- The pressure tube of a stacker's main lift cylinder. Two per truck, 120 a year.
- Piston: 36 mm high, with a seal for a bore of 69.85. The seal runs from 7 to 25 mm above the piston's foot. Stroke 1,640.
- Below: the cylinder's base, with a spigot that enters by 9 mm and stops the piston.
- Above: a gland whose nose, 69.99 mm across, enters by 14 mm and must be true to the bore. It stops the piston at full stroke.
- A collar fits 14 mm over the upper end and carries the gland's thread.
- Pressure: up to 16 MPa, at full stroke too.
- Room: a wall stands 46 mm from the axis.
- Indoors, mineral oil.

The length adds up from its contents: 9 + 36 + 1,640 + 14 = 1,699 mm. Honed S355 cylinder tube comes with a finished bore, so it is only sawn to length and ground at one end.

The wall is 6.35 mm. At 16 MPa the bore sees 97 MPa. When the piston stops on the gland, 61 kN pull at the upper end, where 1,460 mm² remain after grinding: 42 MPa. Outside, 82.55 mm clears the wall by 4.7.

At the top, 16 mm are ground outside to 82.25, true to the bore, to centre the collar. After welding, the inside is ground to 70.05 as the gland's seat, because welding may pull it out of round. A chamfer leads the seal in.

At full stroke the seal ends 7 mm below that ground seat, so it only ever runs on the honed surface.

The model, in CadQuery:

```python
"""Side barrel."""

import cadquery as cq

MAIN_STROKE = 1640

RAM_SEAM = 43
RAM_BASE = 52
PISTON_HIGH = 36
BARREL_SKIM = 0.3
SKIM_LONG = 16
GLAND_NOSE = 14
MOUTH = (0.45, 2.5)
PILOT_SEAT = 0.1
SIDE_TUBE = 82.55
SIDE_BORE = 69.85


def barrel_length(stroke):
    """The spigot and the gland's nose keep the seal away from the welds at both ends."""
    return RAM_BASE - RAM_SEAM + PISTON_HIGH + stroke + GLAND_NOSE


def mouth(bore, end):
    """The (radius, z) corners of the gland's seat and its lead-in. At work the seal stays below them."""
    r = bore / 2
    return [(r, end - SKIM_LONG - 2), (r + PILOT_SEAT, end - SKIM_LONG), (r + PILOT_SEAT, end - MOUTH[1]), (r + MOUTH[0], end)]


end, r, spigot = barrel_length(MAIN_STROKE), SIDE_TUBE / 2, (SIDE_TUBE - BARREL_SKIM) / 2

result = (
    cq.Workplane("XZ")
    .polyline([
        (spigot, end),
        (spigot, end - SKIM_LONG),
        (r, end - SKIM_LONG),
        (r, 0),
        (SIDE_BORE / 2, 0),
        *mouth(SIDE_BORE, end),
    ])
    .close()
    .revolve(360, (0, 0, 0), (0, 1, 0))
)
```
